Two live copper stabs pass down through a window in an earthed metal shelf. We need the piece that lies on the shelf, keeps the stabs in line for a plug-in breaker and insulates them from the window's edge.

Datum: inner face of the box's back, and the centre line. Stabs: 2.5 mm thick, centred at x ±12.7, from 14 to 34 mm off the back. The window is 55.9 mm wide and runs from the back to 56.5 mm. A raised stop on the shelf begins at 91.5 mm. Two clips, 40.5 to 56.5 mm from the back, leave a space 70.4 mm wide and 2.2 mm high.

It sees 240 V between stabs, in damp outdoor air. Keep 12.7 mm from stab to shelf. Quantity: 20,000 a year.

A flat sheet does all of this, so one stroke of a steel-rule die makes it from 2 mm flame-retardant polycarbonate, which slides under the 2.2 mm clips.

It is 70 mm wide, resting 7 mm on the shelf at each side of the window. Its 90.9 mm length fills the space between back and stop with 0.3 mm to spare at each end, so it needs no fastener.

The stab slots are 3.2 x 21 mm. That leaves 0.35 mm beside each face: enough to lower the stabs in, little enough to hold them for the breaker. Even with all play taken up, a stab stays 13 mm from the shelf.

A third slot, 3.2 x 36 mm, lies between the poles. Leakage over the surface must go round its ends, which reach 7.5 mm past the stab slots. The webs beside it are 9.5 mm wide, ample for the die.

The model, in FreeCAD:

```python
"""Insulator. It is shut in by the box's back and the shelf's clips and raised stop (the loop), and keeps the stabs in line for the breaker.

The origin is on the centre line at the insulator's rear edge, 0.3 mm in front of the back's inner face; -y points to the front, and z = 0 lies on the shelf.
"""

import FreeCAD as App
import Part
from FreeCAD import Vector

SHEET = 1.5  # thickness of the box's back; LOOP_DEPTH, INSULATOR_BACK and STAB_BACK count from its outer face
CORNER = 1.5
BARRIER_PLAY = 0.5
LOOP_W = 5
LOOP_DEPTH = 95.5
LIVE_GAP = 14
INSULATOR_W, INSULATOR_T, INSULATOR_PLAY, SLOT_W, AIR_SLOT_L = 70, 2, 0.3, 3.2, 36
INSULATOR_BACK = SHEET + INSULATOR_PLAY
STAB_X, STAB_W = 25.4 / 2, 20  # two-pole plug-in breaker, 1 inch a pole and 3 inches long
STAB_BACK = SHEET + LIVE_GAP


def slot(x, y, slot_length):
    """A slot through the insulator, centred on x and y."""
    corner = Vector(x - SLOT_W / 2, y - slot_length / 2, -1)
    return Part.makeBox(SLOT_W, slot_length, INSULATOR_T + 2, corner)


length = LOOP_DEPTH - LOOP_W / 2 - INSULATOR_PLAY - INSULATOR_BACK
insulator = Part.makeBox(INSULATOR_W, length, INSULATOR_T, Vector(-INSULATOR_W / 2, -length, 0))
upright = [e for e in insulator.Edges if abs(e.CenterOfMass.z - INSULATOR_T / 2) < 0.01]
insulator = insulator.makeFillet(CORNER, upright)

slot_y = INSULATOR_BACK - STAB_BACK - STAB_W / 2
insulator = insulator.cut(slot(0, slot_y, AIR_SLOT_L))  # lengthens the creepage between the poles
for x in (-STAB_X, STAB_X):
    insulator = insulator.cut(slot(x, slot_y, STAB_W + 2 * BARRIER_PLAY))

result = insulator
Part.show(result)
```
